- Frame of a covered linear slide. 300 a year; longer versions follow.
- Datum (mm): x centreline, y motor face, z underside.
- End brackets bear at y 3 and 242: M6 at x ±18, z 5.5. The motor's also uses 3 mm pins at x ±23.75, z 7.
- Rail 15 x 130, centred at y 151, underside z 7, three M4 at 60 pitch.
- Screw supports 49.95 wide, underside z 9.5, at y 51.5–71.5 and 214.5–232.5. M5 are 41 across, 10 and 9 along.
- Socket post: M3 at x 18, y 24 and 40, z 10.
- Right side: 12 mm access at y 32, z 21.5 and y 139.5, z 46.
- Left side: one 2.9 mm lead, y 212 to 44.
- Machine: M5 in two rows 17 apart, anywhere along y.
- Plate passes above at z 67; cover is 62 wide inside.
- Load: 2,260 N along y at z 46.

The section is constant and longer versions will follow, so one extrusion die in 6063-T6 serves them all. Each length is sawn and milled to 239.

The walls are 2 thick and 64 high, which leaves 3 under the passing plate. Two T-slots underneath, 17 apart, take the machine's M5 nuts at any spacing.

The floor rises to 10 high ribs, which give the supports' M5 threads their depth. The rail's groove, 15.05 wide, and the supports' seats, 50 wide, are milled in one holding, so rail and screw come out parallel. The pin holes are reamed from those seats.

On the left, a lip forms a 3 high groove with a narrowed mouth, so the 2.9 lead presses in and stays. The lip is milled away where the lead enters and leaves.

The M6 threads pass 1.1 from the T-slots, and the far ones 1.0 under the milled seat. Thinnest is the 0.9 left between the far ones' drill points and the far support's M5.

The part in CadQuery (millimetres):

```python
"""Base. Its origin lies under the motor face, so that places along it are the product's."""

import math
import cadquery as cq

LENGTH = 245
WIDTH = 61
AXIS_Z = 46
TAP_DRILL = {3: 2.5, 4: 3.3, 5: 4.2, 6: 5}
POINT = math.tan(math.radians(31))  # a 118 degree drill's cone, height over radius
STROKE = 50
OVERTRAVEL = 5
CARRIAGE_Y = 169
HOME_Y = 176  # the carriage's centre at the far end of the useful stroke
TRAVEL = (HOME_Y - STROKE - OVERTRAVEL - CARRIAGE_Y, HOME_Y + OVERTRAVEL - CARRIAGE_Y)
PLATE_T = 3
END_SCREW_SPAN, END_SCREW_Z = 36, 5.5
PIN_D = 3
PIN_SPAN = 47.5
PIN_Z = 7
PIN_DEPTH = 8
PIN_DRILL = 9.5
PIN_PRESS_D = 2.98
PIN_MOUTH = 3.6
GREASE_HOLE_D = 12  # in the right wall, for a push-type gun, in line with the ball nut's nipple
BASE_L = LENGTH - 2 * PLATE_T
WALL, WALL_TOP = 2, 64
FLUTE_Z, FLUTE_PITCH, FLUTES, FLUTE_W, FLUTE_DEPTH = 39.5, 2.5, 4, 1, 0.4  # fine grooves along each wall
SIDE_SLOT_Z, SIDE_SLOT = 10, (4.5, 1.5, 7.4, 2.6)  # mouth, lip, width, depth: for DIN 562 M4 square nuts or toe clamps
GROOVE_W, GROOVE_Z = 5, 6.5  # along the floor's middle; the rail bears on each side of it
FOOT_SLOT_X, FOOT_SLOT, SLOT_HAUNCH = 8.5, (6.2, 1.5, 11, 4), 1  # slot 6 of the 20 series: M4 or M5 hammer nuts drop in and bolt the slide down
FLOOR_Z, RIB_X, RIB_Z, SHELF_X, SHELF_Z = 8, 13.5, 10, 24.5, 15  # the floor rises to a rib for the screws
SKIRT_H = 4.5  # the underside is hollow below each side slot
DUCT_H, LIP_X, LIP_T, NOSE = 3, 25.2, 1.2, 0.5  # the groove along the left wall that the far sensor's lead is pressed into before the drive goes in
LIP_CUT_YS, LIP_CUT_L, LIP_CUT_D, LIP_STUB = (42, 207), 26, 12, 0.2  # its lip is milled away where the lead comes and goes
LIP_CUT_X = -WIDTH / 2 + WALL + LIP_STUB + LIP_CUT_D / 2
EDGE_R = 0.5
RAIL_Z, SEAT_Z, SEAT_W, SEAT_R = 7, 9.5, 50, 6.5  # milled seats of rail and blocks
FIT = 0.05
END_HOLES = ((PLATE_T, 1, 11, 14), (LENGTH - PLATE_T, -1, 8.5, 10))  # face, way in, tap and drill; the far ones stop short of the far block's screws
SOCKET_Y, SOCKET_Z, SOCKET_HOLE_D, SOCKET_SUNK = 32, 21.5, 12, 0.5
SOCKET_NOSE = 9
POST_SIZE, POST_SCREW_PITCH = (6, 22, 20), 16
SOCKET_X = WIDTH / 2 - SOCKET_SUNK - SOCKET_NOSE
POST_X = SOCKET_X - POST_SIZE[0] / 2
POST_SCREWS = [(POST_X, SOCKET_Y + s * POST_SCREW_PITCH / 2) for s in (-1, 1)]
RAIL_W = 15
RAIL_L = 130
RAIL_PITCH = 60
RAIL_SCREWS = 3
RAIL_Y = HOME_Y - STROKE / 2
FLANGE_T = 10
HOUSING_FRONT = 31.5
NOSE_Y = 25.5
FOOT_SPAN = 41
FIXED_T, FIXED_FOOT_PITCH, FAR_T, FAR_FOOT_PITCH = 20, 10, 18, 9  # each block's four screws hold 3,600 N by friction
BUFFER_L = 8
FLANGE_Y = CARRIAGE_Y - HOUSING_FRONT
FIXED_FRONT_Y = FLANGE_Y - FLANGE_T + TRAVEL[0] - BUFFER_L
FIXED_BACK_Y = FIXED_FRONT_Y - FIXED_T
FAR_FRONT_Y = CARRIAGE_Y + NOSE_Y + TRAVEL[1] + BUFFER_L
BLOCKS = ((FIXED_BACK_Y + FIXED_T / 2, FIXED_T, FIXED_FOOT_PITCH), (FAR_FRONT_Y + FAR_T / 2, FAR_T, FAR_FOOT_PITCH))
FOOT_SCREWS = [(i * FOOT_SPAN / 2, y + j * pitch / 2) for y, _, pitch in BLOCKS for j in (-1, 1) for i in (-1, 1)]
WALL_HOLES = ((SOCKET_HOLE_D, SOCKET_Y, SOCKET_Z), (GREASE_HOLE_D, HOME_Y - HOUSING_FRONT - FLANGE_T / 2, AXIS_Z))  # for the sensors' socket, and for greasing the ball nut with the carriage at HOME_Y
RAIL_HOLES = [(k - (RAIL_SCREWS - 1) / 2) * RAIL_PITCH for k in range(RAIL_SCREWS)]


def blind_hole(d, depth, drill_d, drill_depth):
    """What a tap or reamer leaves of a drilled hole, from z = 0 downward."""
    return (
        cq.Workplane("XZ")
        .polyline([
            (0, 0), (d / 2, 0), (d / 2, -depth), (drill_d / 2, -depth),
            (drill_d / 2, -drill_depth), (0, -drill_depth - drill_d / 2 * POINT),
        ])
        .close()
        .revolve(360, (0, 0, 0), (0, 1, 0))
    )


def tapped(d, depth, drill_depth):
    return blind_hole(d, depth, TAP_DRILL[d], drill_depth)


def section():
    """The plane of the base's near end; extrude by -BASE_L to run its whole length."""
    return cq.Workplane("XZ", origin=(0, PLATE_T, 0))


def t_slot(mouth, lip, width, depth, haunch=0):
    """A T-slot along the base that opens at z = 0 and rises along +z."""
    slot = section().moveTo(0, lip + depth / 2).rect(width, depth).extrude(-BASE_L)
    if haunch:
        slot = slot.edges("|Y and >Z").chamfer(haunch)
    return slot.union(section().moveTo(0, lip / 2).rect(mouth, lip).extrude(-BASE_L))


def seat(width, length, y, bottom, top):
    """A milled pocket with round corners, centred on x = 0."""
    return (
        cq.Workplane("XY", origin=(0, y, bottom))
        .rect(width, length)
        .extrude(top - bottom)
        .edges("|Z")
        .fillet(SEAT_R)
    )


def extrusion():
    outer, inner, lip = WIDTH / 2, WIDTH / 2 - WALL, SHELF_Z + DUCT_H
    profile = (
        cq.Sketch()
        .polygon([
            (0, 0), (SHELF_X, 0), (SHELF_X, SKIRT_H), (inner, SKIRT_H), (inner, 0), (outer, 0), (outer, WALL_TOP), (inner, WALL_TOP), (inner, SHELF_Z),
            (SHELF_X, SHELF_Z), (SHELF_X, RIB_Z), (RIB_X, RIB_Z), (RIB_X, FLOOR_Z), (GROOVE_W / 2, FLOOR_Z), (GROOVE_W / 2, GROOVE_Z), (0, GROOVE_Z), (0, 0),
        ])
        .vertices("not <X")
        .fillet(EDGE_R)
        .reset()
    )
    half = section().placeSketch(profile).extrude(-BASE_L)
    half = half.cut(t_slot(*FOOT_SLOT, SLOT_HAUNCH).translate((FOOT_SLOT_X, 0, 0)))
    half = half.cut(t_slot(*SIDE_SLOT).rotate((0, 0, 0), (0, 1, 0), -90).translate((outer, 0, SIDE_SLOT_Z)))
    for i in range(FLUTES):
        z = FLUTE_Z + (i - (FLUTES - 1) / 2) * FLUTE_PITCH
        half = half.cut(
            section()
            .polyline([(outer, z - FLUTE_W / 2), (outer, z + FLUTE_W / 2), (outer - FLUTE_DEPTH, z)])
            .close()
            .extrude(-BASE_L)
        )
    lip_w = outer - LIP_X - WALL / 2
    duct_lip = (
        section()
        .moveTo(-LIP_X - lip_w / 2, lip + LIP_T / 2)
        .rect(lip_w, LIP_T)
        .extrude(-BASE_L)
        .edges("|Y")
        .fillet(EDGE_R)
    )
    nose = section().moveTo(-LIP_X - NOSE - EDGE_R / 2, lip).circle(NOSE).extrude(-BASE_L)
    return half.mirror("YZ", union=True).union(duct_lip).union(nose)


base = extrusion()
base = base.cut(seat(RAIL_W + FIT, RAIL_L + 2 * SEAT_R, RAIL_Y, RAIL_Z, FLOOR_Z))
for y, thick, _ in BLOCKS:
    base = base.cut(seat(SEAT_W, thick + 2 * SEAT_R, y, SEAT_Z, SHELF_Z))
base = base.cut(
    cq.Workplane("XY", origin=(0, 0, SHELF_Z + DUCT_H / 2))
    .pushPoints([(LIP_CUT_X, y) for y in LIP_CUT_YS])
    .slot2D(LIP_CUT_L, LIP_CUT_D, 90)
    .extrude(DUCT_H + LIP_T)
)
for d, places in ((5, FOOT_SCREWS), (4, [(0, RAIL_Y + y) for y in RAIL_HOLES]), (3, POST_SCREWS)):
    base = base.cut(cq.Workplane("XY").pushPoints(places).circle(d / 2).extrude(RIB_Z))
for y, way, tap, drill in END_HOLES:
    hole = tapped(6, tap, drill).rotate((0, 0, 0), (1, 0, 0), 90 * way)
    for s in (-1, 1):
        base = base.cut(hole.translate((s * END_SCREW_SPAN / 2, y, END_SCREW_Z)))
pin_hole = blind_hole(PIN_PRESS_D, PIN_DEPTH, PIN_D - 0.2, PIN_DRILL).rotate((0, 0, 0), (1, 0, 0), 90)
for s in (-1, 1):
    base = base.cut(pin_hole.translate((s * PIN_SPAN / 2, PLATE_T, PIN_Z)))
base = (
    base.faces("<Y")
    .edges("%CIRCLE")
    .filter(lambda e: abs(2 * e.radius() - PIN_PRESS_D) < 1e-3)
    .chamfer((PIN_MOUTH - PIN_PRESS_D) / 2)
)
for d, y, z in WALL_HOLES:
    base = base.cut(cq.Workplane("YZ", origin=(WIDTH / 2, 0, 0)).moveTo(y, z).circle(d / 2).extrude(-WALL))

result = base
```
